- Fixed axle for a pair of track wheels, one on each side of a square steel beam. 1,200 a year. All distances are from the axle's middle.
- Beam: 50 mm wide on most axles, 40 mm on the front one, with 25 mm reamed holes in both side walls. One other wall has a 12.1 mm hole over the axle's middle, for whatever keeps the axle in place.
- Each wheel: two bearings 20 × 47 × 14 side by side, the first starting at 33 mm. A seal with a 25 mm lip sits from 27 to 32 mm.
- The wheel's cap leaves room out to 65.5 mm.
- The bearings' inner rings stand still; wheels must slide off for service.
- Load: 1,470 N, shared by both wheels or all on one, acting at 47 mm. Shocks treble it. The front axle also takes the track's pull, shared by both wheels, backward and 10° upward: 2,540 N at rated torque in reverse, 5,850 N at peak. The rear axle takes it in forward drive, forward and 44° upward: 1,870 N at rated torque, 4,300 N at peak.

The seal's lip wants 25 mm and so do the beam's holes, so the bar stays at that size, less 0.04 for an easy fit, until the first bearing. There it steps down to 19.98 mm: the inner rings stand still, so a sliding fit is right and the wheel comes off by hand. A groove outside the second bearing takes a standard circlip. The axle ends at 64 mm, inside the cap.

To keep it from turning or drifting, a shoulder screw passes the beam's wall and stands on a 16 mm wide flat, 11 mm from the centre. Its M10 thread goes right through the axle. That hole is the weak section: on the 40 mm beam it sees about 21 N m, or 35 MPa, and roughly 100 MPa in a shock. The track's peak pull adds 83 N m there, mostly across the hole, where the section is stronger; with a shock on top the stress reaches about 150 MPa. On the rear axle, in the 50 mm beam, the peak pull adds only 52 N m, but more of it along the hole: with a shock, about 155 MPa. C45 bar takes this without heat treatment. It is turned, milled for the flat and zinc plated.

The part in OpenSCAD (millimetres):

```openscad
// Axle.

$fn = 96;

SLIP = 0.04;  // comes off a shaft that slips into a bored hole
WHEEL_IN = 27;  // track's middle to the hub's inner face
HUB_STEP = 6;
WHEEL_BEARING = [20, 47, 14];  // 6204-2RS
AXLE_SEAT = WHEEL_BEARING[0] - 0.02;
WHEEL_CLIP = [19, 1.2, 1.3];
AXLE_D = 25;
AXLE_TIP = 3;
AXLE_FLAT = 11;
AXLE_FLAT_W = 16;
SEAT_FROM = WHEEL_IN + HUB_STEP;
SEAT_TO = SEAT_FROM + 2 * WHEEL_BEARING[2];

seat = AXLE_SEAT / 2;
middle = (AXLE_D - SLIP) / 2;
tip = SEAT_TO + AXLE_TIP;
groove = WHEEL_CLIP[0];
slot = WHEEL_CLIP[2];

module half_profile() {
    polygon([
        [0, 0], [middle, 0], [middle, SEAT_FROM - 0.5], [middle - 0.5, SEAT_FROM],
        [seat, SEAT_FROM], [seat, SEAT_TO], [groove / 2, SEAT_TO],
        [groove / 2, SEAT_TO + slot], [seat, SEAT_TO + slot],
        [seat, tip - 0.5], [seat - 0.5, tip], [0, tip]
    ]);
}

module axle() {
    difference() {
        rotate_extrude()
            union() {
                half_profile();
                mirror([0, 1]) half_profile();
            }
        translate([AXLE_FLAT, -AXLE_D / 2, -AXLE_FLAT_W / 2])
            cube([AXLE_D, AXLE_D, AXLE_FLAT_W]);
        rotate([0, 90, 0])
            cylinder(r = 5, h = 2 * AXLE_D, center = true);
    }
}

axle();
```
